This deck bridges the middle of a robot's hull and carries the computer, the box over it with a 0.4 kg camera head, and a lidar. Ten a year, dry weather.

Datum: floor under the robot's middle, x forward, z up.

- Tub: M3 nuts at (117, ±56), z 97, and in the rear wall (x -150) at y ±60, z 107. 4.2 mm holes in the floor, z 64, at (-85, ±62) and (-5, ±62).
- Side covers: from y ±73.5, top z 143. Hold down their lugs, x 14 to 36.5, top z 132, reaching in to y ±69. A channel in each cover's top, x -69 to -49, floor z 135, runs on into this deck.
- Arm bases: beside the nose, from x 39.5 and y ±72, top z 110.
- Computer: M2.5 screws, 58 × 86 about (-2.5, 0), underside z 147.
- Box: x -111.5 to 106, y ±61, standing on z 143. M2 screws from above at (-39, ±54) and (43, ±54), seats' underside z 212.5. Its walls are 2.5 mm thick, and its front corners are solid back to x 97.
- Lidar: three M3 threads on a 40 mm circle at x 115, with its lead in the middle.
- Microphone board: hangs under the deck on two 2.9 mm tapping screws at (136, ±22), top z 133. Sound comes in through the front wall at y ±15.5, z 136.5.
- Battery door: 106 wide, up to z 116, at the rear.

Leads rise from tub to box.

One printed piece can carry all these mounts, and at ten a year it needs no mould. It is PA12, built on end, about 308 mm long, with a 3 mm top.

Back from x 37 the deck has no side walls, only a rim at y 69 to 73. Its underside at z 132.5 lies 0.5 mm over the side covers' lugs and keeps them down. Further forward the walls close to form the nose. These walls begin 0.5 mm ahead of the lugs: at x 36.5 they would touch the lugs' front ends, with no gap for the print's errors.

Four posts with pegs find the holes in the tub's floor. Two screws go down wells in the nose, and two go in from behind, so all four are reached from outside.

The computer stands on four bosses, 4 mm high. The box's screws reach four posts, 14 × 7 mm in section and 69 mm tall. They end 0.3 mm short of the seats, so the screws pull the box's rim onto the deck. Small cones find its corners.

Two openings, 20 mm wide, pass the leads. The rear wall is notched to 108 mm for the battery door.

CAD program (build123d, mm):

```python
"""Centre deck. The spine between the side decks: it carries computer, box and lidar, and ends in the nose."""

import math
from build123d import *

WALL = 2.5
SEAM = 0.5  # between shells that are screwed down apart
LEAD_IN = 0.5
M3_CLEAR, M3_HEAD = 3.4, 6.2
INSERT_LENGTHS = {2: 4, 2.5: 4, 3: 5}  # heat-set inserts, 1 larger than their threads
PILOT_29 = 2.3
PEG_D = 3.8
HULL_X = (-158, 39)
HULL_Z = (95, 143)
DECK_Z, DECK_UNDER = HULL_Z[1], 140
SPINE_HALF, SPINE_REAR, NOSE_X, NOSE_HALF = 73, -160, 146, 71.5
SHEET = 2
TUB_Z = 62
TUB_REAR = -150
TUB_TOP = 116
FLOOR_Z, LIP_Z = TUB_Z + SHEET, HULL_Z[0] + SHEET
CHANNEL_X = (-69, -49)
RECESS_Z = 135
SPARE_HOLE = 3
NOSE_HOLE = (119.5, -35.5)
POST_D, WELL_FLOOR = 7.5, 4
NOSE_SCREW, SPINE_POSTS, SPINE_SCREW = (117, 56), [(-85, 62), (-5, 62)], (60, 107)  # posts, and y, z of the rear screws
BOX_X, BOX_HALF, BOX_TOP = (-111.5, 106), 61, 216.5
BOX_SCREWS, BOX_SEAT = [(-39, 54), (43, 54)], BOX_TOP - 2
BOX_POST_TOP = BOX_SEAT - 2.3  # short of the lid, so that the screws draw the rim onto the deck
LIDAR_X = 115
LIDAR_CIRCLE = 40
MICROPHONE_Y, MICROPHONE_Z = 15.5, 136.5
DOOR_HALF = 53
COMPUTER_AT = (-2.5, 0)
COMPUTER_HOLES = (58, 86)
COMPUTER_Z = 147
MICROPHONE_X, MICROPHONE_SCREWS, MICROPHONE_SEAT = 136, 44, 133
ADD = Mode.ADD
CUT = Mode.SUBTRACT
X, Y, Z = Vector(1, 0, 0), Vector(0, 1, 0), Vector(0, 0, 1)
SIDES = (-1, 1)


def span(half, middle=0):
    return middle - half, middle + half


def both(points):
    """Points (x, y) and their mirror images across the robot's middle plane."""
    return [(x, side * y) for x, y in points for side in SIDES]


def corners(size, at=(0, 0)):
    return [(at[0] + i * size[0] / 2, at[1] + j * size[1] / 2) for i in SIDES for j in SIDES]


def circle_points(d, count, start=0):
    turns = [math.radians(start + k * 360 / count) for k in range(count)]
    return [(d / 2 * math.cos(a), d / 2 * math.sin(a)) for a in turns]


def block(x, y, z, mode=ADD):
    with Locations((min(x), min(y), min(z))):
        Box(abs(x[1] - x[0]), abs(y[1] - y[0]), abs(z[1] - z[0]), align=Align.MIN, mode=mode)


def rod(at, way, d, length, mode=ADD):
    with Locations(Plane(at, z_dir=way)):
        Cylinder(d / 2, length, align=(Align.CENTER, Align.CENTER, Align.MIN), mode=mode)


def cone(at, way, d0, d1, length, mode=ADD):
    with Locations(Plane(at, z_dir=way)):
        Cone(d0 / 2, d1 / 2, length, align=(Align.CENTER, Align.CENTER, Align.MIN), mode=mode)


def screw_hole(seat, way, grip, clear=M3_CLEAR, head=M3_HEAD, room=0):
    """The head bears at seat and faces way; room is the counterbore's depth."""
    rod(seat, -way, clear, grip, CUT)
    if room:
        rod(seat, way, head, room, CUT)


def insert_hole(at, way, thread=3):
    rod(at, way, thread + 1, INSERT_LENGTHS[thread] + 1.5, CUT)


def peg(x, y):
    """Enters a hole in the tub's floor."""
    rod((x, y, FLOOR_Z), -Z, PEG_D, SHEET - LEAD_IN)
    cone((x, y, TUB_Z + LEAD_IN), -Z, PEG_D, PEG_D - 2 * LEAD_IN, LEAD_IN)


def outline(points):
    """A sketch from corners (u, v), or (u, v, r) where a corner is rounded."""
    with BuildSketch(mode=Mode.PRIVATE) as sketch:
        Polygon(*[p[:2] for p in points], align=None)
        for u, v, r in (p for p in points if len(p) == 3):
            fillet(sketch.vertices().sort_by_distance((u, v, 0))[0], r)
    return sketch.sketch


def slot_outline(centre, length, width):
    with BuildSketch(mode=Mode.PRIVATE) as sketch:
        with Locations(centre):
            SlotOverall(length, width)
    return sketch.sketch


def prism(sketch, along, limits, mode=ADD):
    """Extrudes a sketch or a list of corners along "x" (sketched in y, z), "y" (in x, z) or "z" (in x, y)."""
    plane, way = {"x": (Plane.YZ, X), "y": (Plane.XZ, Y), "z": (Plane.XY, Z)}[along]
    sketch = outline(sketch) if isinstance(sketch, list) else sketch
    extrude(Pos(way * min(limits)) * (plane * sketch), max(limits) - min(limits), dir=way, mode=mode)


LIDAR_HOLES = circle_points(LIDAR_CIRCLE, 3, 60)


def pair(at, pitch, along):
    return [(at[0] + side * pitch / 2 * (along == "x"), at[1] + side * pitch / 2 * (along == "y")) for side in SIDES]


def deck_post(x, y):
    """Stands on the tub's floor, where its peg locates the deck."""
    rod((x, y, FLOOR_Z), Z, POST_D, DECK_UNDER - FLOOR_Z)
    cone((x, y, DECK_UNDER), -Z, POST_D + 5, POST_D, 5)
    peg(x, y)


def deck_well(x, y, foot, d, top=DECK_Z):
    """A hollow post whose screw goes in from above."""
    rod((x, y, foot), Z, d + 4, top - WALL - foot)
    screw_hole((x, y, foot + WELL_FLOOR), Z, WELL_FLOOR, M3_CLEAR + 0.6, d, top - foot)


inner = NOSE_HALF - WALL
with BuildPart() as part:
    prism([(SPINE_REAR, HULL_Z[0]), (NOSE_X, HULL_Z[0]), (NOSE_X, DECK_UNDER - 2), (NOSE_X + 1.5, DECK_UNDER), (NOSE_X - 2, DECK_Z), (SPINE_REAR, DECK_Z)],
          "y", span(SPINE_HALF))
    for side in SIDES:
        block((HULL_X[1], NOSE_X), (side * NOSE_HALF, side * SPINE_HALF), (HULL_Z[0], DECK_UNDER - 2), CUT)
    block((HULL_X[0] + WALL, NOSE_X - WALL), span(inner), (HULL_Z[0], DECK_UNDER), CUT)
    # the nose's side walls begin a seam ahead of the side covers' lugs
    block((HULL_X[0] + WALL, HULL_X[1] - WALL + SEAM), span(SPINE_HALF), (HULL_Z[0], RECESS_Z - WALL), CUT)
    for side in SIDES:
        block((CHANNEL_X[0] - 2, CHANNEL_X[1] + 2), (side * 65, side * SPINE_HALF), (RECESS_Z - WALL, DECK_UNDER))
        block(CHANNEL_X, (side * 22, side * SPINE_HALF), (RECESS_Z, DECK_Z), CUT)
        block((HULL_X[1] + 1, 62), (side * (BOX_HALF + 0.5), side * SPINE_HALF), (RECESS_Z + 2, DECK_Z), CUT)
        rod((NOSE_X, side * MICROPHONE_Y, MICROPHONE_Z), -X, 3, WALL, CUT)
    for x, y in both(SPINE_POSTS):
        deck_post(x, y)
    for x, y in both([NOSE_SCREW]):
        deck_well(x, y, LIP_Z, 7)
    rod((*NOSE_HOLE, DECK_Z), -Z, SPARE_HOLE, DECK_Z - DECK_UNDER, CUT)
    # fixings, the lidar's cable hole and the notch for the battery door
    block((SPINE_REAR, HULL_X[0] + WALL), span(DOOR_HALF + 1), (HULL_Z[0], TUB_TOP + 1), CUT)
    for side in SIDES:
        y, z = side * SPINE_SCREW[0], SPINE_SCREW[1]
        prism([(SPINE_REAR + 1, z - 9), (TUB_REAR - 2, z - 9), (TUB_REAR, z - 5), (TUB_REAR, z + 5), (SPINE_REAR + 1, z + 5)], "y", span(5, y))
        screw_hole((TUB_REAR - WELL_FLOOR, y, z), -X, WELL_FLOOR, M3_CLEAR + 0.6, room=TUB_REAR - WELL_FLOOR - SPINE_REAR)
    for x, y in corners(COMPUTER_HOLES, COMPUTER_AT):
        rod((x, y, DECK_Z), Z, 8, COMPUTER_Z - DECK_Z)
        insert_hole((x, y, COMPUTER_Z), -Z, 2.5)
    for x, y in both(BOX_SCREWS):
        prism(slot_outline((x, y), 14, 7), "z", (DECK_Z, BOX_POST_TOP))
        insert_hole((x, y, BOX_POST_TOP), -Z, 2)
    for x, y in both([(BOX_X[0] + WALL + 4.4, BOX_HALF - WALL - 4.4), (BOX_X[1] - 13.4, BOX_HALF - WALL - 4.4)]):
        cone((x, y, DECK_Z), Z, 8, 6.5, 4)  # locates a corner of the box
    for x, y in LIDAR_HOLES:
        screw_hole((LIDAR_X + x, y, DECK_UNDER), -Z, DECK_Z - DECK_UNDER)
    for x, y in pair((MICROPHONE_X, 0), MICROPHONE_SCREWS, "y"):
        rod((x, y, MICROPHONE_SEAT), Z, 6, DECK_UNDER - MICROPHONE_SEAT)
        rod((x, y, MICROPHONE_SEAT), Z, PILOT_29, 8.6, CUT)
    rod((LIDAR_X, 0, DECK_UNDER), Z, 11, DECK_Z - DECK_UNDER, CUT)

result = part.part
```
